Two stacks of trays rise side by side through an opening in a deck. Before the arm takes a top tray, an air cylinder pushes it sideways against this part, which stands between the stacks.

All sizes are from the midline between the stacks, the deck's front edge and its top face:
- The tray walls are 12.5 mm either side of the midline. Their straight part begins at y = 77.
- The top tray's wall reaches from 3 to 22.5 mm above the deck. The tray below ends at 2.5 mm and must not be held.
- The cylinders push with 85 N at y = 80, from both sides or from one alone.
- The deck is 10 mm thick and ends at y = 45, where the opening begins. From y = 0 to 40 it lies on a rail of the frame.
- Trays come up from below and may lean a little toward the midline.

The yearly need is 24.

The push comes 35 mm behind the deck's edge, so the part has to overhang the opening. I take a flat aluminium bar 24 wide, 18 high and 100 long. Its front 45 mm rest on the deck, and its end at y = 100 passes the cylinder's line by 20 mm. It leaves 0.5 mm to each tray.

Rising trays could catch under the overhang, so the long edges are chamfered 3.5 mm. The upright face thus begins 3.5 mm above the deck, clear of the tray below, and touches only the top one. The upper two chamfers lead in a tray that is put back.

A push from one side alone gives 85 N x 57 mm = 4.9 N m about the fixing. Two countersunk M5 screws from below, 23 mm apart, take that as a couple of about 210 N. Half of the push itself, 42 N, adds to this at the rear screw, which thus bears about 255 N. The heads lie flush in the deck's underside, over the rail, so the screws go in before the deck is laid on it.

The model, in CadQuery:

```python
"""Fence. Stands between two stacks, opposite their pushers, which clamp the top trays against it.

The midline between the stacks is x = 0 and the deck's top face z = 0, but the deck's front edge is y = 200.
"""

import cadquery as cq

P = 40
DEPTH = 1680
MID_Y = 220
DECK_Y = (MID_Y - P / 2, DEPTH / 2)
FENCE, FENCE_LEAD, FENCE_SCREWS = (24, DECK_Y[0], 300, 18), 3.5, ((0, 211), (0, 234))  # width, front, rear and height

width, front, rear, height = FENCE
fence = (
    cq.Workplane("XY", origin=(0, front, 0))
    .box(width, rear - front, height, centered=(True, False, False))
    .edges("|Y")
    .chamfer(FENCE_LEAD)
)

# Tapped holes
fence = fence.faces(">Z").workplane(origin=(0, 0, 0)).pushPoints(FENCE_SCREWS).hole(5)

result = fence
```
